- Closes one open side of the housing round a belt pulley, against fingers and dirt. Two are used on each housing, above and below.
- Housing face: 75 mm long and 65 mm wide. The opening in it is 50 x 39 mm.
- M3 threads, 6.5 mm deep, stand at 38 mm along and 50 mm across. Their centre is 32 mm from the free end and 43 mm from the end that butts against an end plate.
- On both long sides, parts screwed to the housing's flanks stand at least 2 mm proud of this face.
- On every second housing the motor lies across the upper lid, its flange 4.35 mm above this face. It can slide 1.5 mm nearer while its belt is slackened, and it comes off before that lid does.
- No load beyond a hand's push.
- It comes off when the pulley is serviced.
- 1,600 a year.

A flat sheet does this job, so it is laser-cut from 5052-H32, then countersunk at its four holes, and needs no tool of its own.

The proud parts on both flanks and the end plate make a three-sided frame. The lid has to drop into it even when the housing's faces are slightly off. I therefore keep its edges 0.2 mm inside each flank and 0.3 mm short of the end plate: 74.7 x 64.6 mm.

At 3 mm thickness an M3 countersink, 1.7 mm deep, still leaves 1.3 mm of straight hole below it, and the heads end flush. An M3 x 8 screw then reaches 5 mm into the thread. Where the motor lies across the lid, 1.35 mm of air is left between them, so raised heads or a thicker sheet won't do. When its belt is slackened, the motor meets the lid after 1.35 mm of its 1.5 mm slide; that still gives the belt 2.6 mm of slack. The four holes follow the housing's 38 x 50 mm pattern, which lies off the middle of the lid's length, so the lid only fits one way round along the belt.

The part in FreeCAD (millimetres):

```python
"""Housing lid. x = 0 and y = 0 are the middle of the four holes, and the end plate is on the side of +x; z = 0 lies on the housing."""

import FreeCAD as App
import Part
from FreeCAD import Vector

CLEAR = {3: 3.4, 4: 4.5, 5: 5.5, 6: 6.6}
CONE = {3: 6.8, 4: 9.1}  # countersinks for ISO 10642


def grid(dx, dy, x=0, y=0):
    """The four corners of a dx by dy pattern about (x, y)."""
    return [(x + i * dx / 2, y + j * dy / 2) for i, j in ((1, 1), (-1, 1), (-1, -1), (1, -1))]


HEAD_X = 43
HEAD_BACK = 32
HEAD_BOX = 30
HEAD_CAP = 35
LID_T = 3
LID_SCREWS = grid(38, 50, 0, (HEAD_CAP - HEAD_BOX) / 2)
HEAD_W = HEAD_BOX + HEAD_CAP


def coned(size, deep):
    """A countersunk clearance hole."""
    r, c = CONE[size] / 2, CLEAR[size] / 2
    head = Part.makeCone(c, r, r - c, Vector(0, 0, c - r))
    shank = Part.makeCylinder(c, deep - (r - c), Vector(0, 0, -deep))
    return head.fuse(shank)


LID_MIDDLE = (HEAD_CAP - HEAD_BOX) / 2
LID_HOLES = [(x, y - LID_MIDDLE) for x, y in LID_SCREWS]


def make_housing_lid():
    lid = Part.makeBox(HEAD_X - 0.3 + HEAD_BACK, HEAD_W - 0.4, LID_T, Vector(-HEAD_BACK, 0.2 - HEAD_W / 2, 0))
    lid = lid.makeFillet(0.5, [e for e in lid.Edges if e.BoundBox.ZLength > LID_T / 2])
    hole = coned(3, LID_T)
    return lid.cut([hole.translated(Vector(x, y, LID_T)) for x, y in LID_HOLES])


result = make_housing_lid()
Part.show(result)
```
